A robotic mower charges through two contacts in its nose, 40,000 a year in all. Each is held by one 2.9 mm screw on a flat plastic floor; take the screw's axis and the floor as datum. The floor runs 50 mm forward and 17 mm back from the screw. Low ribs beside the screw leave 14.4 mm of width. The dock's head slides in from the front with a flat pad underneath. That pad passes 8.2 mm above the floor at its lowest, where rails carry the head, and up to 2 mm higher on uneven ground. It must touch in both cases and carry 2.5 A. A lead is soldered on behind the screw. The place is wet, with grass juice and dust, and the mower docks several times a day.

The pad may pass at 8.2 to 10.2 mm, so I let the crest stand 11.5 mm above the floor. It is then pressed down by 1.3 mm at least and 3.3 mm at most.

The shape is a bow. From the screw it rises at 32 degrees, turns over, and comes back down to the floor, where its free tip slides forward as the bow flattens. The slope in front also leads the head in. A plain cantilever would offer its bare end to the head.

Phosphor bronze conducts well enough and stays springy. The strip is 14 x 0.25 mm, so even beside the screw's hole 2.5 A is under 1 A/mm². It is blanked and formed from strip, with bends of 2 mm inside radius, eight times the thickness, so they don't crack. Nickel goes on afterwards against the wet. A 2 mm hole 8 mm behind the screw takes the lead.

The model, in build123d:

```python
"""Charging contact. A bow that the dock's head presses down; its tip presses on the holder's floor and slides there. x runs forward from its screw; z = 0 is the middle of the strip's thickness, 0.125 above the floor."""

import math
from build123d import *

ADD, CUT = Mode.ADD, Mode.SUBTRACT
DRAFT = 1.0
SMALL_CLEAR = 3.3
CONTACT_W, CONTACT_T, CONTACT_BEND_R = 14, 0.25, 2
CONTACT_LEGS, CONTACT_BENDS = (20, 20, 21), (32, -64)
CONTACT_TAIL, CONTACT_LEAD_HOLE = 12, (2, 8)


def slope(degrees):
    return math.tan(math.radians(degrees))


def cone(d, z0, z1, draft=DRAFT, at=(0, 0)):
    """A pin, boss or hole that is d across at z0 and widens toward z1."""
    plane, high = Plane((*at, z0), z_dir=(0, 0, z1 - z0)), abs(z1 - z0)
    return Solid.make_cone(d / 2, d / 2 + high * slope(draft), high, plane) if draft else Solid.make_cylinder(d / 2, high, plane)


class Peg(BasePartObject):
    """A cone() as a feature."""

    def __init__(self, d, z0, z1, draft=DRAFT, mode=ADD):
        super().__init__(part=cone(d, z0, z1, draft), mode=mode)


points, way = [Vector(-CONTACT_TAIL, 0)], Vector(1, 0)
with BuildPart() as contact:
    with BuildSketch(Plane.XZ):
        with BuildLine():
            for leg, bend in zip(CONTACT_LEGS, (*CONTACT_BENDS, 0)):
                points.append(Line(points[-1], points[-1] + way * leg) @ 1)
                if bend:
                    points.append(JernArc(points[-1], way, CONTACT_BEND_R + CONTACT_T / 2, bend) @ 1)
                    way = way.rotate(Axis.Z, bend)
        trace(line_width=CONTACT_T)
    extrude(amount=CONTACT_W / 2, both=True)
    Peg(SMALL_CLEAR, -1, 1, 0, mode=CUT)
    with Locations((-CONTACT_LEAD_HOLE[1], 0)):
        Peg(CONTACT_LEAD_HOLE[0], -1, 1, 0, mode=CUT)

result = contact.part
```
